200 a year: the skin round the upper body of an indoor robot, between a trim ring below and the load deck above. Height 0 is the ring's top face; y runs rearward.

The deck's outline is 470 mm wide, with its rear at y 340, its front crown at y -351 bowed to R1400, and 40 mm corners. Its lip has its underside at height 166.5, and below the lip a spigot stands 5 mm inside the outline, 6 mm at the front. The ring has the same sides and rear, but its crown lies at y -332. The skin is to run flush with both. It must never carry the 80 kg payload.

A camera housing needs an opening 100 mm wide in the front, up to height 29. Two radio antennas are stuck inside and must work through the skin. The tooling budget is small.

Radio rules out metal, and 200 a year with little tooling money rules out an injection mould of this size. Sides and rear are upright, and the front only leans back toward the ring, by 19 mm over the height, 6.5 degrees. Such a skin is a band that bends but hardly stretches. So I cut one strip of 3 mm ABS flat, about 2.2 m round, drape it hot round a simple form and weld the ends at the middle of the rear, where the seam shows least. Then it is painted.

The lower edge is cemented to the ring. The upper edge ends 1.5 mm below the deck's lip, so the payload goes past it into the frame. Between the skin's inside and the deck's spigot I keep 2 mm, because a draped strip won't hold a closer shape.

The camera's opening is a plain notch in the lower edge, cut with the flat blank.

The model, in FreeCAD:

```python
"""Upper cover. The ring's top face, height 0 in the brief, lies at z 202 here; y is the same."""

import math
import FreeCAD as App
import Part
from FreeCAD import Vector

LENGTH = 704
WIDTH = 470
REAR_Y = 340
CORNER_R = 40
BOW_R = 1400  # the front is bowed
DECK_FRONT = -351
CEILING_Z = 192
COVER_Z = 202
DECK_Z = 370
COVER_LEAN = 6.5  # degrees: the cover's front leans back toward the ring
WALL = 3  # ABS covers
BOND = 0.2  # cement line and fitting gap between cover pieces
DECK_LIP = 1.5
DECK_GAP = 1.5
NOTCH_W = 100
NOTCH_TOP = 231


def plan(front, inset=0.0, rear=REAR_Y):
    """The body's outline: straight sides and rear, a bowed front with its crown at front, round corners."""
    r = CORNER_R - inset
    corner_x = WIDTH / 2 - CORNER_R
    rear_y = rear - CORNER_R
    bow = math.asin(corner_x / (BOW_R - CORNER_R))  # half the angle the bow spans
    front_y = front + BOW_R - (BOW_R - CORNER_R) * math.cos(bow)

    def corner(side, y, angle):
        """A point on a round corner; side is 1 on the right and -1 on the left."""
        return Vector(side * (corner_x + r * math.cos(angle)), y + r * math.sin(angle), 0)

    start = bow - math.pi / 2  # where the bow meets the front corner
    front_right, front_left = [[corner(s, front_y, a) for a in (start, start / 2, 0)] for s in (1, -1)]
    rear_right, rear_left = [[corner(s, rear_y, a) for a in (0, math.pi / 4, math.pi / 2)] for s in (1, -1)]
    edges = [
        Part.Arc(front_left[0], Vector(0, front + inset, 0), front_right[0]).toShape(),
        Part.Arc(*front_right).toShape(),
        Part.LineSegment(front_right[2], rear_right[0]).toShape(),
        Part.Arc(*rear_right).toShape(),
        Part.LineSegment(rear_right[2], rear_left[2]).toShape(),
        Part.Arc(rear_left[2], rear_left[1], rear_left[0]).toShape(),
        Part.LineSegment(rear_left[0], front_left[2]).toShape(),
        Part.Arc(front_left[2], front_left[1], front_left[0]).toShape(),
    ]
    return Part.Face(Part.Wire(edges))


def cover_body(inset):
    """The solid inside the upper cover's skin: upright sides and rear, a leaning front."""
    leaning = App.Placement(Vector(0, DECK_FRONT, DECK_Z), App.Rotation(Vector(1, 0, 0), COVER_LEAN))
    upright = plan(DECK_FRONT - 2 * CORNER_R, inset).translated(Vector(0, 0, CEILING_Z))
    upright = upright.extrude(Vector(0, 0, DECK_Z - CEILING_Z))
    front = plan(0, inset, rear=LENGTH + 2 * CORNER_R).translated(Vector(0, 0, -DECK_Z))
    front = front.extrude(Vector(0, 0, 2 * DECK_Z)).transformed(leaning.toMatrix())
    return upright.common(front).removeSplitter()


low, high = COVER_Z + BOND, DECK_Z - DECK_LIP - DECK_GAP
cover = cover_body(0).cut(cover_body(WALL))
cover = cover.common(Part.makeBox(2 * WIDTH, 2 * LENGTH, high - low, Vector(-WIDTH, -LENGTH, low)))
notch = Part.makeBox(NOTCH_W, 2 * CORNER_R, NOTCH_TOP, Vector(-NOTCH_W / 2, DECK_FRONT - CORNER_R, 0))
cover = cover.cut(notch)
# the rear seam is welded shut with ABS rod but drawn open
seam = Part.makeBox(BOND, 4 * WALL, DECK_Z, Vector(-BOND / 2, REAR_Y - 2 * WALL, low))
cover = cover.cut(seam)

result = cover.removeSplitter()
Part.show(result)
```
